- Covers the suction fan of a floor cleaning robot, keeps its exhaust apart from its intake, and carries the dust cup.
- Datum: the deck, and the fan's upright axis. Angles run from the robot's left toward its rear.
- The fan is 94 mm high and 94 across, with a 36 mm intake on top. A 5 mm foam ring on it must be squeezed to 3.5. It blows out through deck holes within 63 mm of the axis.
- A ring on the deck, 134 across and 25 high, stands inside the housing.
- The cup's floor lies 103.5 above the deck, on a like foam ring. Its central sleeve, 51.3 bore at the mouth and 50.4 at 26 mm up, fits over the intake.
- Posts stand 76 from the axis at 0 and 180 degrees, and a 32 mm pipe 91 from it at −28. The tank's wall is 84 away at the rear, but 90 within 3 mm of the deck.
- The cup weighs up to 1.5 kg. Latches on the posts clamp its lid, and so the cup, down on the foam.
- 500 a year.

The wall has to pass between the 134 mm ring and the posts, so it is 146 mm across at the foot. The roof is 100 high and 2.5 thick. Its underside, at 97.5, squeezes the fan's foam to 3.5 mm; its top leaves 3.5 for the cup's. Both rings are alike and squeezed alike, so with the cup latched down their pushes on the roof cancel.

A collar 50 across and 14 high rises from the roof, 10.5 of it inside the cup's sleeve with about 0.7 mm of clearance all round. The foam does the sealing. Intake air stays in the collar, and exhaust stays under the roof.

Roof, collar and screw feet in one piece suit an ABS moulding. Inside and outside both narrow upward by 1 degree, so the mould opens along the axis with no side cores.

Three feet, 3 mm thick, take the screws at 45, 135 and 235 degrees, clear of posts and pipe. They reach 89 mm from the axis, just under the tank's rounded edge.

The model, in CadQuery:

```python
"""Fan housing. z runs up from the floor, with the deck at 247; x points to the robot's left and y to its rear."""

import math
import cadquery as cq

CLEAR = {3: 3.4, 4: 4.5, 5: 5.5, 6: 6.6, 8: 8.4, 10: 10.5, 12: 12.5, 16: 16.5}  # clearance holes
DECK_Z = 247
BASE_R = 73
BASE_TOP = 347
WALL = 2.5
BASE_EARS = (45, 135, 235)
BASE_EAR_R = 82


def slope(degrees):
    return math.tan(math.radians(degrees))


MOULD_DRAFT = 1


def taper(height):
    return height * slope(MOULD_DRAFT)


BASE_FOOT = 3
COLLAR_R = 25
COLLAR_H = 14
BASE_SHOULDER_R = BASE_R - taper(BASE_TOP - DECK_Z)
FAN_HOUSING_INSIDE = [
    (COLLAR_R - 2 - taper(COLLAR_H + WALL), BASE_TOP + COLLAR_H),
    (COLLAR_R - 2, BASE_TOP - WALL),
    (BASE_SHOULDER_R - WALL, BASE_TOP - WALL),
    (BASE_R - WALL, DECK_Z),
]

housing = (
    cq.Workplane("XZ")
    .polyline([
        (BASE_R, DECK_Z),
        (BASE_SHOULDER_R, BASE_TOP),
        (COLLAR_R, BASE_TOP),
        (COLLAR_R - taper(COLLAR_H), BASE_TOP + COLLAR_H),
        *FAN_HOUSING_INSIDE,
    ])
    .close()
    .revolve(360, (0, 0, 0), (0, 1, 0))
)

# shoulder, foot of the collar, inside of the shoulder
for edge_r, fillet_r in ((BASE_SHOULDER_R, 4), (COLLAR_R, 0.8), (BASE_SHOULDER_R - WALL, 1.5)):
    housing = (
        housing.edges("%CIRCLE")
        .filter(lambda e: abs(e.radius() - edge_r) < 0.01)
        .fillet(fillet_r)
    )

# an ear on +x, rooted inside the wall
ear = (
    cq.Workplane("XY", origin=(0, 0, DECK_Z))
    .moveTo(BASE_R - 1.5, -7)
    .lineTo(BASE_EAR_R, -7)
    .threePointArc((BASE_EAR_R + 7, 0), (BASE_EAR_R, 7))
    .lineTo(BASE_R - 1.5, 7)
    .close()
    .extrude(BASE_FOOT, taper=MOULD_DRAFT)
    .moveTo(BASE_EAR_R, 0)
    .circle(CLEAR[4] / 2)
    .cutThruAll()
)
for a in BASE_EARS:
    housing = housing.union(ear.rotate((0, 0, 0), (0, 0, 1), a))

result = housing
```
